When a robot's swinging arm takes a knock, a slip clutch must give way at 21 N m before the worm gear breaks. The part wanted is the clutch's core, on a 12 mm shaft. Distances run along the shaft from the robot's centre plane, in mm. A bronze worm wheel, bore 21, lies from 14 to 26 between two friction linings 42 x 21.5 x 1. A 42 mm pressure plate, 3 thick, must turn with the core and still slide 0.9 toward the wheel as the linings wear. A disc spring, 20.4 bore and 2.5 high when squeezed, pushes with 6.4 kN against an M20 x 1 shaft nut 6 thick. A spring pin of 4 x 24 crosses the shaft at 32.25, and a ring magnet, 20 bore and 5 long, shows the angle. There is room from 0 to 43. Yearly need: 200.

Apart from two flats and the pin's hole, which are milled and drilled afterwards, all the surfaces are round and share one axis, so the hub is turned from 303 stainless, which cuts well and doesn't rust in a damp crawl space.

The wheel runs on a journal of 20.94 mm. Behind it a flange, 42 mm across and 3 mm thick, backs the far lining. The nut's M20 x 1 thread is at the other end. Two flats, 17 mm apart, drive the pressure plate. They run on to 13.9 mm, which is 0.9 past the new plate's face, so it can follow the linings. They cut through the thread too, but about two thirds of its circumference remains to hold the 6.4 kN.

Beyond the flange a 26 mm boss takes the cross pin. At 21 N m the pin bears on 6 mm of each boss wall with about 50 MPa. The last 5 mm are turned to 19.96 mm for the magnet.

The part in build123d (millimetres):

```python
"""Clutch hub."""

import math
from collections import namedtuple
from build123d import *

Round = namedtuple("Round", "start outside inside grooves edge", defaults=((), (), 0.4))
Holes = namedtuple("Holes", "points along d depth kind sink blind", defaults=("clear", 0, False))
PITCH = {2: 0.4, 3: 0.5, 4: 0.7, 5: 0.8}  # metric coarse threads
AHEAD = (-1, 0, 0)
HANG = (Align.CENTER, Align.CENTER, Align.MAX)
SHAFT_D = 12
CROSS_PIN_Y, CROSS_PIN = 32.25, (4, 24)  # with it driven out, the shaft draws out of its clutch
WORM_WHEEL = Round(14, [(57.4, 26)], [(21, 26)], edge=0.2)
CLUTCH_D = 42
CLUTCH_BOSS = 26
CLUTCH_FLAT = 8.5
CLUTCH_HUB = Round(1, [(20, 11), (20.94, 27), (CLUTCH_D, 30), (CLUTCH_BOSS, 35), (19.96, 40)], [(SHAFT_D, 40)])
LINING_T = 1
PRESSURE_T = 3
PRESSURE_Y, CLUTCH_TRAVEL = WORM_WHEEL.start - LINING_T - PRESSURE_T, 0.9  # the flats run on past the plate, so that it follows the linings as they wear
CLUTCH_FLAT_END = PRESSURE_Y + PRESSURE_T + CLUTCH_TRAVEL


def contour(start, steps, edge, side):
    """Radius and z along the outside (side 1) or the bore (-1) of a turned piece, with its corners chamfered."""
    points, z0 = [], start
    for k, (d, z1) in enumerate(steps):
        r = d / 2
        for z, way, other in ((z0, 1, k - 1), (z1, -1, k + 1)):
            rise = side * (r - steps[other][0] / 2) if 0 <= other < len(steps) else math.inf
            c = min(edge, 0.4 * rise, 0.4 * (z1 - z0)) if rise > 0.3 else 0
            points += [(r - side * c, z), (r, z + way * c)][::way] if c else [(r, z)]
        z0 = z1
    return points


def section(shape):
    """Half of a turned piece's section."""
    outside = contour(shape.start, shape.outside, shape.edge, 1)
    inside = contour(shape.start, shape.inside, shape.edge, -1)
    floor, top = shape.inside[-1][1] if inside else shape.start, outside[-1][1]
    if floor < top:  # solid, or with a blind bore
        inside = inside[:-2] + [(d / 2, floor) for d, _ in shape.inside[-1:]] + [(0, floor), (0, top)]
    with BuildSketch(Plane.XZ) as sketch:
        Polygon(*outside, *inside[::-1], align=None)
        for d, z0, z1 in shape.grooves:
            with Locations((d / 2, z0)):
                Rectangle(20, z1 - z0, align=Align.MIN, mode=Mode.SUBTRACT)
    return sketch.sketch


def mouths(holes):
    """Where each hole enters, with z pointing out of the metal."""
    return [Plane(p, z_dir=-Vector(holes.along)).location for p in holes.points]


def drill(*groups):
    """Cuts groups of holes from the part being built."""
    for holes in groups:
        with Locations(*mouths(holes)):
            Cylinder(holes.d / 2, holes.depth, align=HANG, mode=Mode.SUBTRACT)
            if holes.blind and holes.kind == "tap":
                Cylinder((holes.d - PITCH[holes.d]) / 2, holes.depth + 3 * PITCH[holes.d], align=HANG, mode=Mode.SUBTRACT)
            if holes.sink:
                Cone(holes.d / 2, holes.sink / 2, (holes.sink - holes.d) / 2, align=HANG, mode=Mode.SUBTRACT)


def cross_hole(d):
    return Holes([(d / 2, 0, CROSS_PIN_Y)], AHEAD, CROSS_PIN[0], d)


with BuildPart() as hub:
    revolve(section(CLUTCH_HUB), Axis.Z)
    with PolarLocations(CLUTCH_FLAT, 2):  # flats that drive the pressure plate
        Box(5, 20, CLUTCH_FLAT_END, align=(Align.MIN, Align.CENTER, Align.MIN), mode=Mode.SUBTRACT)
    drill(cross_hole(CLUTCH_BOSS))

result = hub.part
```
